A curved belt conveyor stands on pairs of legs, and the outer legs need tying together low down so that the stand can't rack.

Everything is measured from the curve's centre. The legs are 50 mm square tubes with 4 mm walls and corners of 8 mm radius, and their middles lie at a radius of 1,332.8 mm. Two neighbours stand 30 degrees apart, and each is turned so that two of its faces are parallel to its own radius. The tie runs straight between the facing sides, level, and meets them at the legs' middle line.

It carries no weight. The belt's drive can pull with 840 N at its peak; assume that all of it goes along one tie. Feet get knocked by pallet trucks now and then. Two of these gaps exist on each machine, so 60 ties a year.

The facing sides of the legs aren't parallel: each leans 15 degrees from square to the tie. I cut both ends of the tube to that angle, so that it lies flat on the legs. Only along its two upright sides do the legs' round corners fall away from it, by up to 0.9 mm, and the weld has to bridge that.

The length follows from the geometry. Half the gap is 1,332.8 x sin 15° - 25 x cos 15° = 320.8 mm, so the tie is 641.6 mm on its axis. The side away from the centre is the longer one, at 652 mm; the inner side is 631 mm.

The section is 40 x 40 x 2 mm tube in S235. Its mitred end is 41.4 mm wide on the leg's 50 mm, which leaves 4.3 mm on each side, on the round of the corner, for a fillet weld. The 840 N gives under 3 MPa on 294 mm², so knocks matter more than the pull, and a closed tube takes those well. It takes two mitre cuts on the saw and one drilled hole. Welding seals the tube at both ends, and without a vent the hot air inside would blow through the last of the weld. So a 5.5 mm hole goes through the underside at mid-length before the tie is welded in. It takes 11 mm² from the section, and the pull still gives under 3 MPa on the 283 mm² that are left. It is painted after welding.

The part in OpenSCAD (millimetres):

```openscad
// Outer chord. Its axis is z, from 20 to 661.6; +x points away from the curve's centre, +y down.

$fn = 96;

TUBE_50 = [50, 50, 4];
TUBE_40 = [40, 40, 2];
CURVE_LEG_R = [677, 1332.8];
CURVE_LEG_A = [10, 40, 50, 80];
VENT_D = 5.5;  // lets the hot air out while the ends are welded shut

function extent(pair) = pair[1] - pair[0];

module rounded_rectangle(w, h, r) {
    offset(r = r)
        square([w - 2 * r, h - 2 * r], center = true);
}

// A hollow section that stands on z = 0.
module tube(size, length) {
    w = size[0];
    h = size[1];
    wall = size[2];
    linear_extrude(length)
        difference() {
            rounded_rectangle(w, h, 2 * wall);
            rounded_rectangle(w - 2 * wall, h - 2 * wall, wall);
        }
}

CHORD_START = TUBE_40[0] / 2;

// How far from the centre a brace between two legs lies, and half its length.
function chord_place(r, angles) =
    let (half = extent(angles) / 2, side = TUBE_50[0] / 2)
    [r * cos(half) + side * sin(half), r * sin(half) - side * cos(half)];

r = CURVE_LEG_R[1];
angles = [CURVE_LEG_A[0], CURVE_LEG_A[1]];

length = chord_place(r, angles)[1];
lean = extent(angles) / 2;

// The space between the two mitred ends, wider than the tube.
module between_mitres() {
    x = TUBE_40[0];
    rise = x * tan(lean);
    end = CHORD_START + 2 * length;
    rotate([90, 0, 0])
        linear_extrude(2 * TUBE_40[1], center = true)
            polygon([
                [-x, CHORD_START + rise],
                [x, CHORD_START - rise],
                [x, end + rise],
                [-x, end - rise]
            ]);
}

difference() {
    intersection() {
        tube(TUBE_40, 2 * (length + CHORD_START));
        between_mitres();
    }
    translate([0, TUBE_40[1] / 2, CHORD_START + length])  // through the underside only
        rotate([90, 0, 0])
            cylinder(d = VENT_D, h = 4 * TUBE_40[2], center = true);
}
```
